In a small fan motor, one part holds both ball bearings and the stator core in line and ties them to the plastic base. All heights are in mm from the base's outer face.

- Base: moulded round the lower end, from height 0.8 to 4.1. The joint must resist 5 mN·m and must not pull out.
- Bearings: two, 5.00 outside and 2.5 wide, at heights 5.4 to 7.9 and 19.5 to 22.0. A 2 N preload pushes their outer rings toward each other. They have too little internal play to be squeezed.
- Core: bore 6.62, heights 8.3 to 18.3, located from below.
- Circuit board: bore 8.2, heights 4.2 to 5.0, passed over from above.
- A 2 mm shaft turns inside. A 5 mm washer and a spring go in from the base end.
- Rotor parts turn just above height 22.0.
- Needed: 600,000 a year.

Everything here depends on two bearing seats that share one axis, so the part is turned from free-cutting brass, C360. It is cut off the bar, then held on the core seat in a collet while the lower end is bored.

The seats are 5.02 mm, which leaves 0.02 mm for adhesive and does not squeeze the rings. Each ends at a shoulder down to a 4.2 mm bore, facing the preload. An undercut at each shoulder lets the ring sit square. Below the lower seat the bore widens to 5.4 mm, so the bearing and the 5 mm washer enter freely.

Outside, 6.6 mm carries the core and leaves a 0.79 mm wall at the upper seat. The foot is 7.6 mm: it passes the board and forms a 0.5 mm ledge under the core. Knurling on the foot takes the torque, and a 0.7 mm wide groove fills with plastic and stops it pulling out. On a plain foot only the grip of the shrunk plastic would resist the 5 mN·m, and that grip fades as warm plastic creeps. The knurl is straight, with 48 teeth at 0.5 mm pitch, 0.2 mm deep, from height 0.8 to 3.6; above that the foot stays smooth, for the mould to close on.

CAD program (CadQuery, mm):

```python
"""Bearing tube."""

import cadquery as cq

GLUE = 0.02
POCKET_DEPTH = 0.8
TUBE_D, FOOT_D, TUBE_BORE, TUBE_TOP, TUBE_CHAMFER = 6.6, 7.6, 4.2, 22, 0.2
KEY_D, KEY_W, KEY_Z = 7, 0.7, 2.1
KNURL_TEETH, KNURL_DEPTH, KNURL_TOP = 48, 0.2, 3.6  # straight, 0.5 pitch; above it the mould closes on the smooth foot
BEARING_D = 5
BEARING_W = 2.5
BEARING_Z = (5.4, TUBE_TOP - BEARING_W)
SEAT_D = BEARING_D + GLUE  # the outer rings are bonded: a press fit would take the play out of so small a bearing
ENTRY_D, RELIEF_D, RELIEF_W = 5.4, 5.3, 0.5  # a wide way in to the lower seat, and an undercut at each shoulder
CORE_Z = 8.3


def turned(*profile):
    """A solid about z, from its (r, z) outline."""
    return cq.Workplane("XZ").polyline(profile).close().revolve(360, (0, 0, 0), (0, 1, 0))


def tube_outside():
    """From the foot, whose knurl is cut afterwards, with its groove for the moulding, over the core's shoulder to the top."""
    foot, r, c = FOOT_D / 2, TUBE_D / 2, TUBE_CHAMFER
    return [(foot, POCKET_DEPTH), (foot, KEY_Z), (KEY_D / 2, KEY_Z), (KEY_D / 2, KEY_Z + KEY_W), (foot, KEY_Z + KEY_W),
            (foot, CORE_Z), (r, CORE_Z), (r, TUBE_TOP - c), (r - c, TUBE_TOP)]


seat, bore, entry, c = SEAT_D / 2, TUBE_BORE / 2, ENTRY_D / 2, TUBE_CHAMFER
low, high = BEARING_Z[0] + BEARING_W, BEARING_Z[1]
tube = turned(*tube_outside(), (seat + c, TUBE_TOP), (seat, TUBE_TOP - c), (seat, high), (bore, high), (bore, low), (seat, low),
              (seat, BEARING_Z[0]), (entry, BEARING_Z[0] - entry + seat), (entry, POCKET_DEPTH))
for z in (low - RELIEF_W, high):
    tube = tube.cut(cq.Workplane("XY", origin=(0, 0, z)).circle(RELIEF_D / 2).extrude(RELIEF_W))
# The knurl: upright V grooves round the foot
tube = tube.cut(cq.Workplane("XY").polarArray(FOOT_D / 2, 0, 360, KNURL_TEETH).polygon(4, 2 * KNURL_DEPTH).extrude(KNURL_TOP))

result = tube
```
